Inside a dry camera housing, a standard servo must stand on the end cap with its output on the housing's axis. Take x and y from that axis and z from the cap's face. The case fills x -30.3 to 10.1 and y ±10. Its ears rest at z 30 and lie 26.7 mm above its bottom; they are 54.5 mm long, with M3 holes on 49.5 x 10 mm centred at x -10.1. The lead leaves the +x end through a grommet 6 mm wide and 4.5 mm high, 22 mm below the ears, and servo, lead and grommet must go in as one. The cap has M4 threads at (-18, ±18). Everything must pass a bore of 82.5 mm. The servo stalls at 1 N m. Sixty a year.

A closed pocket would force the lead to be threaded through first, so the bracket is open toward +y and the servo slides in sideways. A slot 9 mm high at the +x end opens the same way and lets the grommet follow.

I print it in PA12 powder. Sixty a year do not pay for a mould, and the process needs no supports in the pocket.

The pocket has 0.3 mm of play round the case and a 3 mm floor. The end walls are 8.25 mm thick, to take four M3 heat-set inserts under the ears; the back wall needs only 2.5 mm. Rounded by 3 mm, the outer corners reach 40.2 mm from the axis, inside the bore's 41.2 mm.

Flat lugs carry the two M4 screws, 36 mm apart. At stall they take 1 / 0.036 = 28 N each.

The model, in OpenSCAD:

```openscad
// Servo bracket. Open toward +y: the servo slides in from there, with its lead on.

$fn = 96;
eps = 0.01;

CLEAR = 4.5;  // M4 clearance hole
SERVO_L = 40.4;
SERVO_W = 20;
SERVO_AXIS = 10.1;
SERVO_EARS = 54.5;
SERVO_HOLES = [49.5, 10];
SERVO_MID = SERVO_AXIS - SERVO_L / 2;
SERVO_Z = 30;
INSERT = [4, 6];  // M3 heat-set insert: outside, length
BRACKET_BASE = 3;
BRACKET_BOLTS = [for (side = [-1, 1]) [-18, side * 18]];
BRACKET_WALL = 2.5;
BRACKET_PLAY = 0.3;
BRACKET_SLOT = [7, 9];
BRACKET_CORNER = 3;
MOUTH_CHAMFER = 0.8;

function grid(size, centre = [0, 0]) =
    [for (a = [-1, 1], b = [-1, 1]) centre + [a * size[0], b * size[1]] / 2];

SERVO_BOLTS = grid(SERVO_HOLES, [SERVO_MID, 0]);

back = SERVO_W / 2 + BRACKET_PLAY;

module body() {
    size = [SERVO_EARS + 3, 2 * back + BRACKET_WALL];
    translate([SERVO_MID, -BRACKET_WALL / 2, 0])
        linear_extrude(SERVO_Z)
            offset(r = BRACKET_CORNER)
                square(size - 2 * [BRACKET_CORNER, BRACKET_CORNER], center = true);
}

module foot() {
    linear_extrude(BRACKET_BASE)
        hull()
            for (p = BRACKET_BOLTS)
                translate(p) circle(d = 12);
}

// servo pocket, its mouth chamfered at both sides
module pocket() {
    half = SERVO_L / 2 + BRACKET_PLAY;
    mouth = half + MOUTH_CHAMFER + eps;
    translate([SERVO_MID, 0, BRACKET_BASE])
        linear_extrude(SERVO_Z)
            polygon([
                [-half, -back],
                [half, -back],
                [half, back - MOUTH_CHAMFER],
                [mouth, back + eps],
                [-mouth, back + eps],
                [-half, back - MOUTH_CHAMFER]
            ]);
}

difference() {
    union() {
        body();
        foot();
    }

    pocket();

    // open slot for the servo's lead
    translate([SERVO_AXIS - SERVO_W / 2, -BRACKET_SLOT[0] / 2, BRACKET_BASE])
        cube([SERVO_W, SERVO_W, BRACKET_SLOT[1]]);

    for (p = BRACKET_BOLTS)
        translate([p[0], p[1], -eps])
            cylinder(d = CLEAR, h = BRACKET_BASE + 2 * eps);

    for (p = SERVO_BOLTS)
        translate([p[0], p[1], SERVO_Z - INSERT[1] - 3])
            cylinder(d = INSERT[0], h = INSERT[1] + 3 + eps);
}
```
